A stepper motor's rotor has four iron cores, each 9.5 mm long and made of eighteen of these sheets and one end sheet, 0.5 mm apiece. That comes to 7.2 million a year. From the axis outward, the sheet meets a knurled shaft, 7.1 mm over the crests on a 7 mm bar; a ring magnet bonded to the core's face, 7.3 mm inside and 23 mm outside; and a stator bore of 26 mm, with a running gap of 0.075 mm.

The stator's teeth are 0.6 mm wide at a pitch of 7.2°, and its two phases must move the rotor by a quarter of a pitch at each step. All cores together hold 0.71 N m. A core has to stay in one piece, with its teeth in line, while it is handled, bonded and pressed onto the shaft.

The stator's pitch of 7.2° fixes 50 teeth, and a quarter of a pitch is a 1.8° step. I stamp the sheet from 0.5 mm electrical steel; its blank can come out of the stator sheet's own bore, so the rotor needs no strip of its own.

Less the gap, the diameter is 25.85 mm, finished by grinding the assembled rotor. The teeth are 0.6 mm wide at the rim, to face the stator's. The gaps between them are 0.8 mm deep and narrow toward the root, so each tooth widens to about 0.8 mm where it joins the core.

The bore is 7.04 mm: clear of the 7 mm bar, but 0.03 mm a side under the knurl's crests. Each sheet needs to pass on only about 2.7 N there.

Five half-sheared pegs on a 17 mm circle lock sheet to sheet and keep the teeth in line. They are 0.25 mm high, half the sheet, so none comes through the end sheet to lift the magnet.

The part in FreeCAD (millimetres):

```python
"""Rotor sheet."""

import FreeCAD as App
import Part
from FreeCAD import Vector
from math import cos, radians, sin

sheet = 0.5  # strip ordered to +-0.005, so a core of 19 sheets is 9.5 +-0.1
bore_d = 26
tooth_w = 0.6
gap_root_w = 0.7
dimple_d = 1.2  # half-sheared interlock
peg_d = dimple_d + 0.02  # as swollen in the next sheet's pit
dimple_h = 0.25
air_gap = 0.075  # between ground faces
rotor_d = bore_d - 2 * air_gap
rotor_teeth = 50
rotor_tooth_depth = 0.8
rotor_gap_over = air_gap - 0.01  # its gaps are punched out to the edge of the blank
core_seat_d = 7  # the bar's size; it bears the magnets' side pull
core_bore_d = core_seat_d + 0.04  # clear of the bar: only the crests bite
rotor_dimples = 5
rotor_dimple_circle = 17
UP = Vector(0, 0, 1)
rotor_gap_places = [
    App.Placement(Vector(*[rotor_d / 2 * f(radians(k * 360 / rotor_teeth)) for f in (cos, sin)], 0),
                  App.Rotation(UP, k * 360 / rotor_teeth + 180))
    for k in range(rotor_teeth)
]
rotor_gap_w = radians(360 / rotor_teeth) * rotor_d / 2 - tooth_w


def turned(x, y, angle):
    a = radians(angle)
    return (x * cos(a) - y * sin(a), x * sin(a) + y * cos(a))


def tooth_gap(width, depth, over):
    """The gap between two teeth: open at x = 0, narrowing toward its root at x = depth."""
    flare = (width - gap_root_w) / 2 / depth
    points = [
        Vector(-over, -width / 2 - over * flare, 0),
        Vector(depth, -gap_root_w / 2, 0),
        Vector(depth, gap_root_w / 2, 0),
        Vector(-over, width / 2 + over * flare, 0),
    ]
    return Part.Face(Part.makePolygon(points + points[:1]))


rotor_dimple_places = [turned(rotor_dimple_circle / 2, 0, k * 360 / rotor_dimples) for k in range(rotor_dimples)]

gap = tooth_gap(rotor_gap_w, rotor_tooth_depth, rotor_gap_over).extrude(UP * sheet)
gaps = [gap.transformed(place.toMatrix()) for place in rotor_gap_places]
bore = Part.makeCylinder(core_bore_d / 2, sheet)
pits = [Part.makeCylinder(dimple_d / 2, dimple_h, Vector(x, y, 0)) for x, y in rotor_dimple_places]
pegs = [Part.makeCylinder(peg_d / 2, dimple_h, Vector(x, y, sheet)) for x, y in rotor_dimple_places]

part = Part.makeCylinder(rotor_d / 2, sheet).cut(gaps + [bore] + pits)
part = part.multiFuse(pegs).removeSplitter()

result = part
Part.show(result)
```
